Electronics on a survey vehicle stay dry in this barrel at 3,000 m, with 30.2 MPa of sea water outside and air within. Measured from one end face, the contents need 210 mm between two end caps, whose 20 mm long spigots fit a 128 mm bore with two O-rings each and whose flanges are held by six M4 screws on a 139 mm circle; two frame clamps with 20 mm wide jaws, curved to 148 mm, grip it 25 and 225 mm along and may be 2 mm off their pitch. The barrel is anodised, and a zinc anode on each cap protects it through the cap's screws. Four a year are needed.

Pressure decides the material. At the clamps the barrel is 148 mm outside and 128 inside, so the inner surface sees 2 x 30.2 x 74² / (74² - 64²) = 240 MPa. 7075-T6 yields near 500. 6061-T6, at about 275, would be too close. Buckling is further off: even an endless tube of this section holds about 59 MPa.

It is turned from tube, 250 mm long, which is the 210 mm of contents plus two spigots. Between the clamps it stays 150 mm outside. The jaws sit in waists 1 mm deep and 22 mm wide, so the barrel can't slide and the clamps may be a little off. The waists' edges are sloped.

Each mouth opens to 129.6 mm over 2.2 mm, to lead the O-rings in. The M4 threads are 12 mm deep in the middle of the 11 mm wall. They hold the caps on deck; at depth the sea does. They also carry the anodes' current to the barrel, so they must be bare metal: mask them, or tap them after anodising.

CAD program (FreeCAD, mm):

```python
"""Small tube."""

import FreeCAD as App
import Part
from FreeCAD import Vector
from math import cos, radians, sin, tan

PITCH = {4: 0.7}
TAP_DRILL = {4: 3.3}
DRILL_POINT = 118
SIDES = (-1, 1)


def polar(r, angle):
    return r * cos(radians(angle)), r * sin(radians(angle))


def tapped(x, y, size, depth):
    """A tapped hole, drilled three pitches deeper than its thread."""
    d = TAP_DRILL[size]
    drilled = depth + 3 * PITCH[size]
    tip = drilled + d / 2 / tan(radians(DRILL_POINT / 2))
    hole = lathe((0, -2), (size, -2), (size, depth), (d, depth), (d, drilled), (0, tip))
    return hole.translated(Vector(x, y, 0))


SADDLE_X = (360, 560)
SADDLE_T = 20
SEAT_DEPTH, SEAT_LEAD = 1, 0.5  # the shallow waists in which saddles and straps grip the tubes
SADDLE_PLAY = 2
OUTSIDE, BORE, SCREW = 150, 128, 4
SMALL_TUBE = 250
BORE_LEAD = (0.8, 2.2)
CAP_SCREW_ANGLES = range(30, 360, 60)


def lathe(*points):
    """Revolves an outline of (diameter, z) about z."""
    outline = [Vector(d / 2, 0, z) for d, z in points]
    face = Part.Face(Part.makePolygon(outline + outline[:1]))
    return face.revolve(Vector(0, 0, 0), Vector(0, 0, 1), 360)


def screw_circle():
    return [polar((OUTSIDE + BORE) / 4, a) for a in CAP_SCREW_ANGLES]


def tube_holes(length):
    """A small tube takes a cap at each end."""
    holes = [tapped(x, y, SCREW, 3 * SCREW) for x, y in screw_circle()]
    return holes + [h.rotated(Vector(0, 0, length / 2), Vector(1, 0, 0), 180) for h in holes]


def tube_seats(length):
    """Where the saddles grip a tube."""
    small = (SADDLE_X[1] - SADDLE_X[0]) / 2
    return [length / 2 - small, length / 2 + small]


def waist(d, middle, width):
    wall = [(d - 2 * SEAT_DEPTH, width / 2), (d - 2 * SEAT_LEAD, width / 2), (d + 2 * SEAT_LEAD, width / 2 + 2 * SEAT_LEAD)]
    return lathe(*[(across, middle + s * half) for s in SIDES for across, half in wall[::-s]])


length = SMALL_TUBE

mouth = BORE + 2 * BORE_LEAD[0]
piece = lathe(
    (mouth, 0),
    (OUTSIDE, 0),
    (OUTSIDE, length),
    (mouth, length),
    (BORE, length - BORE_LEAD[1]),
    (BORE, BORE_LEAD[1]),
)
for z in tube_seats(length):
    piece = piece.cut(waist(OUTSIDE, z, SADDLE_T + SADDLE_PLAY))
for hole in tube_holes(length):
    piece = piece.cut(hole)

result = piece
Part.show(result)
```
